This is the foot of a desktop robot arm, 100 a year, used indoors. Positions are from the first joint's vertical axis at bench level, in mm. The bench has M4 threads at x -77 and 25.5, y ±35.5. A tower stands over x -29 to 29.5, y ±29.5, with M3 threads in its underside at (-19.5, ±25.3) and (23.5, ±23.5); it passes on about 25 N m of tilt. Behind it lies a controller board, x -83 to -30, y ±29, underside at z 15.9, with M3 holes at (-79.5, ±25.5) and (-34, -20). A 40 mm blower on the tower's -y side ends at y -42. It blows down at z 11, between x -14 and 3, and its air must reach the tower's inside and then leave past the board. For this the tower's wall has a gap below z 11, as wide as the blower's mouth, and the tower is open toward the board. A cheek beside the blower, over x -29 to -25.5, comes down to z 22. On the tower's +y side a switch box also comes down to z 22 there, and to z 11 from there to x -3. Supply cords are clamped at (-48, ±34) by M2 screws 20 apart.

The base must stay flat under tilt, hold a board clear of metal and lead air. At 100 a year I mill it from solid 6061 and anodise it.

The plate is 115 x 84 x 5.5 mm, which leaves at least 6 mm outside the bench hole centres. Tilt pulls each tower screw with up to about 25 000 / (2 × 49) = 255 N. These screws come from below, countersunk so that the plate lies flat.

Two walls stand 0.1 mm clear of the tower's sides and locate it. They rise to 23.5 mm beside the board, and drop to 22 mm at the tower's rear corners and to 11 mm under the blower and the switch box. Under the blower a 17 mm wide duct, cut down to the plate, turns the air into the tower. Slanted slots in both walls let it out.

Four 6 mm posts carry the board; three are threaded and one is a rest. Ledges at 17 mm take the cord clamps. Inside corners of 3.2 mm suit a 6 mm cutter.

The model, in CadQuery:

```python
"""Base."""

import math
import cadquery as cq

PITCH = {1.6: 0.35, 2: 0.4, 2.5: 0.45, 3: 0.5}
CLEAR = {1.6: 1.8, 2: 2.2, 2.5: 2.7, 3: 3.4}
SUNK_HEAD = {2: (4.48, 1.3), 2.5: (5.6, 1.5), 3: (6.72, 2)}  # ISO 10642: across, key
DRILL_POINT = 0.3  # length of a 118 degree point, in diameters
BASE_X, BASE_Y, BASE_T, BASE_CORNER = (-83.5, 31.5), 42, 5.5, 3.5
BENCH_X, BENCH_Y = (-77, 25.5), 35.5
WALL_X, WALL_Y, WALL_TOP, WALL_STEP, FAN_SILL = (-69.5, 17), 29.6, 23.5, 22, 11
LEDGE_X, LEDGE_Y, LEDGE_Z = (-63, -33), 38.5, 17
LOUVRE_X, LOUVRE_PITCH, LOUVRE_W, LOUVRE_TOP, LOUVRE_LENGTHS, LOUVRE_TILT = -63, 10, 4.2, 16.7, (5.5, 9.2, 9.2, 9.2), 14
SIDE_HOLES_X = (-60, 8)
DUCT_X, DUCT_Y = (-14, 3), 40
MAIN_Z = 15.9
POSTS = [(-79.5, 25.5), (-79.5, -25.5), (-34, -20), (-34, 20)]  # the last is a rest without a screw
TOWER_BOLTS = [(x, s * y) for x, y in ((-19.5, 25.3), (23.5, 23.5)) for s in (1, -1)]
FAN_X = -5.5
FAN_SIZE = 40
CHEEK_X = FAN_X - FAN_SIZE / 2
LONG_CLAMP_PITCH = 20


def polar(r, angle):
    return r * math.cos(math.radians(angle)), r * math.sin(math.radians(angle))


def drill(d, depth):
    """A plain blind hole, mouth at the origin, going down; depth is that of the drill's full diameter."""
    profile = [(0, 0.3), (d / 2, 0.3), (d / 2, -depth), (0, -depth - d * DRILL_POINT)]
    return cq.Workplane("XZ").polyline(profile).close().revolve(360, (0, 0), (0, 1))


def tapped(d, length):
    """A blind hole with a thread of that length, at the thread's size, above the rest of its core."""
    core = d - PITCH[d]
    thread = cq.Workplane("XY").workplane(offset=-length).circle(d / 2).extrude(length + 0.3)
    return drill(core, length + 2 * PITCH[d]).union(thread)


BENCH_HOLES = [(x, s * BENCH_Y) for x in BENCH_X for s in (1, -1)]
LEDGE_CLAMPS = [(sum(LEDGE_X) / 2, s * (LEDGE_Y + WALL_Y) / 2) for s in (1, -1)]
LEDGE_THREADS = [(x + t * LONG_CLAMP_PITCH / 2, y) for x, y in LEDGE_CLAMPS for t in (1, -1)]
WALL_BEVEL = 4

part = (
    cq.Workplane("XY")
    .center(sum(BASE_X) / 2, 0)
    .rect(BASE_X[1] - BASE_X[0], 2 * BASE_Y)
    .extrude(BASE_T)
    .edges("|Z")
    .chamfer(BASE_CORNER)
    .faces(">Z")
    .workplane(origin=(0, 0, 0))
    .pushPoints(BENCH_HOLES)
    .cskHole(4.5, 7, 90)
    .faces("<Z")
    .workplane(origin=(0, 0, 0))
    .pushPoints(TOWER_BOLTS)
    .cskHole(CLEAR[3], SUNK_HEAD[3][0] + 0.2, 90)
)

wall = (
    cq.Workplane("XZ", origin=(0, BASE_Y, 0))
    .polyline([
        (WALL_X[0], BASE_T), (WALL_X[1], BASE_T), (WALL_X[1], FAN_SILL), (CHEEK_X, FAN_SILL),
        (CHEEK_X, WALL_STEP), (LEDGE_X[1], WALL_STEP), (LEDGE_X[1], WALL_TOP),
        (WALL_X[0] + WALL_BEVEL, WALL_TOP), (WALL_X[0], WALL_TOP - WALL_BEVEL),
    ])
    .close()
    .extrude(BASE_Y - WALL_Y)
)
part = part.union(wall).union(wall.mirror("XZ"))

ledge = (
    cq.Workplane("XY", origin=(sum(LEDGE_X) / 2, 0, LEDGE_Z))
    .rect(LEDGE_X[1] - LEDGE_X[0], 2 * LEDGE_Y)
    .extrude(WALL_TOP)
    .edges("|Z")
    .fillet(3.2)
)
part = part.cut(ledge)

# from the blower's mouth into the tower
duct = (
    cq.Workplane("XY", origin=(sum(DUCT_X) / 2, -DUCT_Y / 2, BASE_T))
    .rect(DUCT_X[1] - DUCT_X[0], DUCT_Y)
    .extrude(FAN_SILL)
    .edges("|Z and <Y")
    .fillet(3.2)
)
part = part.cut(duct)

# slanted slots in each side wall
for k, length in enumerate(LOUVRE_LENGTHS):
    drop, shift = polar(length / 2, LOUVRE_TILT)
    louvre = (
        cq.Workplane("XZ")
        .center(LOUVRE_X + LOUVRE_PITCH * k + shift, LOUVRE_TOP - drop)
        .slot2D(length + LOUVRE_W, LOUVRE_W, 90 + LOUVRE_TILT)
        .extrude(BASE_Y, both=True)
    )
    part = part.cut(louvre)

posts = cq.Workplane("XY", origin=(0, 0, BASE_T)).pushPoints(POSTS).circle(3).extrude(MAIN_Z - BASE_T)
part = part.union(posts)

for x, y in POSTS[:3]:
    part = part.cut(tapped(3, 6).translate((x, y, MAIN_Z)))
for x, y in LEDGE_THREADS:
    part = part.cut(tapped(2, 4.6).translate((x, y, LEDGE_Z)))
for s in (1, -1):
    side_hole = drill(3.4, 8).rotate((0, 0, 0), (1, 0, 0), -90 * s)
    for x in SIDE_HOLES_X:
        part = part.cut(side_hole.translate((x, s * BASE_Y, BASE_T)))

result = part
```
